- A spacer on a fixed wheel axle, between the leg's outer face (datum, 0) and the inner ring of the wheel bearing at 42.3 mm. A rotating seal runs on it.
- Axle: 25 mm diameter.
- Bearing 6205: its inner ring is 33.6 mm across at the face. Don't touch anything outside that.
- Seal: for a 35 mm shaft, from 30.8 to 37.8 mm. The spacer is pushed into it from the leg's side after the wheel is closed.
- Brake plate against the leg: 35.4 mm bore.
- An axle nut clamps the whole stack. The wheel puts 57 N m of bending on the joint at the leg.
- 65 rpm, water and grit at the seal; 200 a year.

Two duties set this part: a stiff seat on the leg, and a track that a rubber lip with grit under it won't groove. I turn it from 420 stainless, which hardens and resists rust, then harden it and grind the outside to 35 mm.

The length is 42.3 mm, face to face. The bore is 25.16 mm, so it slides over the axle without taking the bearing's place as the guide.

At the bearing end the outside tapers over 4 mm to 32 mm. The taper opens the seal's lip during assembly and keeps the end face inside the bearing ring's 33.6 mm. It starts at 38.3 mm, just past the seal, so the lip runs on the full diameter.

The seat on the leg is a ring of 465 mm² with a section modulus of 3,085 mm³. To keep it closed under 57 N m the nut must hold 57,000/3,085 × 465 = 8.6 kN, which is little for an M24 thread.

CAD program (OpenSCAD, mm):

```openscad
// Axle sleeve. The wheel's wide seat on the leg, and the seal's track; it goes in from outside, with the lip.

$fn = 96;

LEAD = 0.6;  // lead-in chamfers
TRACK = 374;
BEARING_Z = 24;
B6205 = [25, 52, 15, 33.6, 43.4];
SEAL = [35, 45, 7];
LEG_Y = 93;
LEG_T = 12.7;
LEG_Z = LEG_Y + LEG_T - TRACK / 2;  // its outer face, as the wheel sees it

SLEEVE_L = -BEARING_Z - B6205[2] - LEG_Z;
SLEEVE_BORE_R = B6205[0] / 2 + 0.08;
SLEEVE = [[SEAL[0] / 2 - 1.5, SLEEVE_L], [SEAL[0] / 2, SLEEVE_L - 4], [SEAL[0] / 2, 0]];  // lead-in for the seal to DIN 3760
SLEEVE_BORE = [[SLEEVE_BORE_R, 0], [SLEEVE_BORE_R, SLEEVE_L - LEAD], [SLEEVE_BORE_R + LEAD, SLEEVE_L]];

module sleeve() {
    rotate_extrude()
        polygon(concat(SLEEVE, SLEEVE_BORE));
}

sleeve();
```
